A motor's speed controller has to pass its heat into the aluminium housing below it. Something must fill the gap between them.

- The housing offers a raised face 36 x 38 mm. A groove 8 mm wide runs across it, centred 22 mm from one end, to clear solder joints.
- The circuit board lies 0.8 mm above that face and is pressed down by posts.
- Thermal resistance through the gap: 0.4 K/W at most.
- It must insulate the board's 44.4 V from the housing.
- Board and casting are not perfectly flat, and the board must come off for repair.
- 2,000 a year.

Grease would neither insulate reliably nor fill 0.8 mm, so I use a ceramic-filled silicone sheet of 3 W/m K. It is soft enough to follow solder and casting, and its tacky face holds it in place during assembly.

The sheet is 1 mm thick when free. The board squeezes it to 0.8 mm, a fifth, which takes up the unevenness without bending the board. The pad is one piece, 36 x 38 mm with 2 mm corners, and simply spans the groove. Without the groove, 28 x 38 mm conducts: 0.0008 / (3 × 0.00106) = 0.25 K/W, inside the limit. Die cutting from sheet needs only a simple knife.

The part in build123d (millimetres):

```python
"""Thermal pad."""

from build123d import *

def rounded_outline(points, radius):
    with BuildSketch() as sketch:
        with BuildLine():
            Polyline(*points, close=True)
        make_face()
        fillet(sketch.vertices(), radius)
    return sketch.sketch


ESC_W = 40
THERMAL_FROM = -58
THERMAL_TO = -22
THERMAL_FREE = 1


def oblong(x0, x1, width):
    return [(x0, -width / 2), (x1, -width / 2), (x1, width / 2), (x0, width / 2)]


THERMAL_PLAN = oblong(THERMAL_FROM, THERMAL_TO, ESC_W - 2)

with BuildPart() as part:
    extrude(rounded_outline(THERMAL_PLAN, 2), amount=THERMAL_FREE)

result = part.part
```
